This is the insulating grip of a plug-in bridge across ten terminal blocks. Heights are from the tops of the blocks' walls.

- **Copper inside:** a bar 48.8 mm long and 1.52 mm thick, from +0.6 to +3.8 mm, with recesses 1 mm across in both faces. Ten legs at 5.2 mm pitch reach −16.6 mm. They are 1.65 mm wide (end ones 2 mm at the bar); inner ones widen from about −3.6 mm, end ones from −7.9 mm.
- End legs spring edgewise: leave them free below −4.5 mm.
- **Shafts:** 4.2 x 3.2 mm a pole, with 1.0 mm walls whose tops stop the bridge. Height limit +7 mm.
- Both ends must enter their shafts before the tips reach −11 mm.
- The next bridge sits 52 mm along: 10 mm surface path between bare copper, 800 V, V-0.
- A 0.6 x 3.5 mm screwdriver pulls it out with about 85 N.
- Each pole can be marked on top.
- 1,000,000 a year.

The copper must come out with the head, so I mould PA6 V0 round it. Plastic 0.6 mm deep closes under the bar and fills its recesses.

The tool opens across the 3 mm thickness, with 1° draft. That leaves 0.74 mm behind the copper. Nine 1.2 mm notches straddle the walls, and collars 4.0 mm wide fit the shafts.

The end sleeves reach −7.3 mm, so they enter when the tips are at −9.3 mm. Their copper is covered to −4.1 mm, which gives 2 x (0.74 + 4.1) + 1.4 = 11 mm to a like neighbour. Below that, a 2.5 mm wide room cored from the rear frees the end legs.

The screwdriver groove is 0.9 mm wide and 0.8 mm deep under a 0.9 mm lip. It runs 49 mm, so the fitter can pry at an end, where the lip is loaded least. The top edge has a marking field with a nick at each pole.

CAD program (CadQuery, mm):

```python
"""Head.

x runs along the row, y down from the head's top edge, z from the rear face to the front.
The tops of the blocks' walls, the brief's zero, are at y = 6.2.
The copper is two like combs, laid face to face.
"""

import cadquery as cq

POLES, PITCH = 10, 5.2
LENGTH, HEIGHT, THICK = 50.6, 22.8, 3.0
SPAN = (POLES - 1) * PITCH
STRIP = 0.76  # over its tin
OPENING, LEG_SPRING = 2.1, 0.12  # the busbar's opening along the row, and how far it bends a leg
PIN_W = OPENING + 2 * LEG_SPRING
LEG_OFFSET = 0.4  # a leg is this much narrower than its pin, so its back clears the other wall
LAND_Y, CONTACT_Y, LAND_LEAN = 17.6, 19.5, 0.04  # the land leans, so a bent leg bears on the busbar next to the nose
NOSE_H, RELIEF, RELIEF_Y, STEP_L = 0.05, 0.1, 14.7, 0.4  # the nose clicks in under the busbar
TIP_W, TIP_OFFSET, CORNER_R = 1.5, 0.15, 0.6  # the tips keep their thickness, as the die coins no edge
SHOULDER_W, SHOULDER_Y, SHOULDER_END, RAMP_END = 3.0, 10.7, 13.0, 15.0
NECK_W = 1.65  # the necks are the springs; a pair has the 2.5 mm2 of the wire
ROOT_W, ROOT_END = 2.0, 7.5  # wider roots make the long end necks as stiff as the others
NECK_OUT = 0.8  # bare neck beyond the head: the mould shuts on it, and a skipped pin is snipped there
SPINE_Y, SPINE_END = 2.4, 5.6
HOLE_D, SINK_D = 1.0, 1.2  # the countersink leads a peg in and takes what it shaves
PEG_D, PEG_H = HOLE_D + 0.02, 0.45  # half-sheared pegs, pressed into the other comb
DRAFT, EDGE_R, END_R = 1, 0.3, 0.4
BAR_END, COLLAR_END, SLEEVE_END = 6.2, 9.2, 13.5
NOTCH_W, FACE_STEP, LEAD_IN = 1.2, 0.05, 0.2
SLEEVE_W, SLEEVE_SLOPE = 3.7, 15
ROOM_W, ROOM_Y = 2.5, 10.3  # the end legs spring in this room; it leaves 11 mm of creepage to the next bridge
GROOVE_L, GROOVE_W, LIP = 49.0, 0.9, 0.9
GROOVE_DEPTH, GROOVE_R = 0.8, 0.15
PANEL_L, PANEL_W, PANEL_DEPTH, PANEL_AT = 8.2, 2.6, 0.1, (20.6, 3.9)
FIELD_L, FIELD_H, FIELD_DEPTH = 49.5, 2.0, 0.2
NICK_W, NICK_DEPTH = 1.0, 0.25
GATE_SPACING, GATE_Z, GATE_D = 6 * PITCH, 0.9, 0.8
DIMPLE_D, DIMPLE_Y, SCAR_H = 1.7, FIELD_DEPTH + 0.05, 0.1
STACK_Z = THICK / 2 - STRIP
PARTING = THICK / 2 + STRIP
POLE_XS = [pole * PITCH - SPAN / 2 for pole in range(POLES)]
JOINT_Y = (SPINE_Y + SPINE_END) / 2
PEGS = [(x + PITCH / 4, JOINT_Y) for x in POLE_XS[:-1]]
HOLES = [(-x, y) for x, y in PEGS]
REAR = cq.Location((0, 0, STACK_Z))
FRONT = cq.Location((0, 0, PARTING), (0, 180, 0))  # turned over, so its legs stand out the other way


def leg(pole):
    """Corners of one leg: out along its contact edge, round the tip and down its back."""
    half, neck = PIN_W / 2, NECK_W / 2
    tip = [(RELIEF - half, RELIEF_Y), (RELIEF - half, LAND_Y - STEP_L),
           (LAND_LEAN - half, LAND_Y), (-half, CONTACT_Y), (-half - NOSE_H, CONTACT_Y + STEP_L),
           (-TIP_W / 2 - TIP_OFFSET, HEIGHT), (TIP_W / 2 - TIP_OFFSET, HEIGHT), (half - LEG_OFFSET, LAND_Y + STEP_L)]
    if 0 < pole < POLES - 1:
        neck_end = COLLAR_END + NECK_OUT
        out = [(-neck, SPINE_END), (-neck, neck_end), (-half, neck_end + STEP_L), (-half, RELIEF_Y - STEP_L)]
        back = [(half - RELIEF, RAMP_END), (SHOULDER_W / 2, SHOULDER_END), (SHOULDER_W / 2, SHOULDER_Y),
                (neck, neck_end), (neck, SPINE_END)]
    else:
        neck_end, root = SLEEVE_END + NECK_OUT, ROOT_W / 2
        out = [(-root, SPINE_END if pole else SPINE_Y), (-root, ROOT_END), (-neck, COLLAR_END), (-neck, neck_end)]
        back = [(neck + RELIEF, RAMP_END), (neck, neck_end), (neck, COLLAR_END), (root, ROOT_END),
                (root, SPINE_Y if pole else SPINE_END)]
    return [(POLE_XS[pole] + x, y) for x, y in out + tip + back]


def make_comb():
    corners = [cq.Vector(*corner) for pole in range(POLES) for corner in leg(pole)]
    outline = (
        cq.Sketch()
        .face(cq.Wire.makePolygon(corners[::-1], close=True))
        .vertices()
        .fillet(CORNER_R)
    )
    comb = (
        cq.Workplane()
        .placeSketch(outline)
        .extrude(STRIP)
        .faces(">Z")
        .workplane(origin=(0, 0, 0))
        .pushPoints(HOLES)
        .cskHole(HOLE_D, SINK_D, 90)
        .pushPoints(PEGS)
        .circle(PEG_D / 2)
        .extrude(PEG_H)
    )
    # The pits behind the pegs key the head
    pits = cq.Workplane().pushPoints(PEGS).circle(PEG_D / 2).extrude(PEG_H)
    return comb.cut(pits)


def mould(plan, top, taper=DRAFT):
    """A plan at the parting, drawn up to the top and down to the rear face."""
    upper = cq.Workplane(parting).placeSketch(plan).extrude(top - PARTING, taper=taper)
    lower = cq.Workplane(parting).placeSketch(plan).extrude(-PARTING, taper=DRAFT)
    return upper.union(lower)


comb = make_comb()
parting = cq.Plane.XY(origin=(0, 0, PARTING))
root = BAR_END - 0.1  # collars and sleeves begin just inside the bar

# End sleeves
sleeve_y = (root + SLEEVE_END) / 2
plan = (
    cq.Sketch()
    .push([(-SPAN / 2, sleeve_y), (SPAN / 2, sleeve_y)])
    .rect(SLEEVE_W, SLEEVE_END - root)
)
sleeves = (
    mould(plan, THICK - 2 * FACE_STEP, SLEEVE_SLOPE)
    .edges("<Z or >Z")
    .filter(lambda e: e.BoundingBox().ylen > 1)
    .fillet(EDGE_R)
)
# Room beside the legs, cored from the rear
room_y = (ROOM_Y + HEIGHT) / 2
plan = (
    cq.Sketch()
    .push([(-SPAN / 2, room_y), (SPAN / 2, room_y)])
    .rect(ROOM_W, HEIGHT - ROOM_Y)
    .reset()
    .vertices()
    .fillet(EDGE_R / 2)
)
sleeves = sleeves.cut(
    cq.Workplane(parting).placeSketch(plan).extrude(-PARTING, taper=-DRAFT / 2)
)

# Collars; the notches between them straddle the walls of the blocks
collar_y = (root + COLLAR_END) / 2
plan = (
    cq.Sketch()
    .push([(0, collar_y)])
    .rect(LENGTH, COLLAR_END - root)
    .reset()
    .push([(x + PITCH / 2, collar_y) for x in POLE_XS[:-1]])
    .rect(NOTCH_W, COLLAR_END, mode="s")
)
collars = (
    mould(plan, THICK - FACE_STEP)
    .edges("<Z or >Z")
    .filter(lambda e: e.Center().y > COLLAR_END - LEAD_IN)
    .chamfer(LEAD_IN)
    .edges("<Z")
    .edges("<X or >X")
    .fillet(EDGE_R / 2)
)

# A nick: a ramp that deepens toward the rear face
nick = (
    cq.Workplane("YZ")
    .polyline([(0, 0), (FIELD_DEPTH + NICK_DEPTH, 0), (FIELD_DEPTH / 2, FIELD_H)])
    .close()
    .extrude(NICK_W / 2, both=True)
)

# Bar over the spines
plan = (
    cq.Sketch()
    .push([(0, BAR_END / 2)])
    .rect(LENGTH, BAR_END)
    .reset()
    .vertices("<Y")
    .fillet(END_R)
)
head = (
    mould(plan, THICK)
    .edges("<Z or >Z")
    .filter(lambda e: e.Center().y < SPINE_END)
    .fillet(EDGE_R)
    .union(collars)
    .union(sleeves)
)

# Groove for a 0.6 mm screwdriver (ISO 2380); the rear face is plain
groove = (
    cq.Workplane(origin=(0, LIP + GROOVE_W / 2, THICK))
    .rect(GROOVE_L, GROOVE_W)
    .extrude(-GROOVE_DEPTH, taper=DRAFT)
    .faces("<Z")
    .edges()
    .fillet(GROOVE_R)
)
head = head.cut(groove)

# Sunk type panel
panel = (
    cq.Workplane(origin=(*PANEL_AT, THICK))
    .placeSketch(cq.Sketch().rect(PANEL_L, PANEL_W).vertices().fillet(END_R))
    .extrude(-PANEL_DEPTH, taper=DRAFT)
)
head = head.cut(panel)

# Marking field in the top edge, with a nick at each pole
field_end = FIELD_L / 2 - 2 * FIELD_DEPTH
field = (
    cq.Workplane()
    .polyline([(-FIELD_L / 2, -FIELD_DEPTH), (FIELD_L / 2, -FIELD_DEPTH),
               (field_end, FIELD_DEPTH), (-field_end, FIELD_DEPTH)])
    .close()
    .extrude(FIELD_H, taper=DRAFT)
)
head = head.cut(field)
for x in POLE_XS:
    head = head.cut(nick.translate((x, 0, 0)))

# Dimples keep the gate scars below the top edge
dimples = (
    cq.Workplane("XZ", origin=(0, 0, GATE_Z))
    .rarray(GATE_SPACING, 1, 2, 1)
    .circle(DIMPLE_D / 2)
    .extrude(-DIMPLE_Y, taper=45)
)
scars = (
    cq.Workplane("XZ", origin=(0, DIMPLE_Y, GATE_Z))
    .rarray(GATE_SPACING, 1, 2, 1)
    .circle(GATE_D / 2)
    .extrude(SCAR_H, taper=45)
)
head = head.cut(dimples).union(scars)

# Room of the combs; the collars close all round the necks
head = head.cut(comb.val().moved(REAR)).cut(comb.val().moved(FRONT))
# No melt reaches the countersinks between the spines
head = head.cut(
    cq.Workplane(origin=(0, JOINT_Y, THICK / 2)).box(SPAN, 2 * HOLE_D, PEG_H)
)

result = head
```
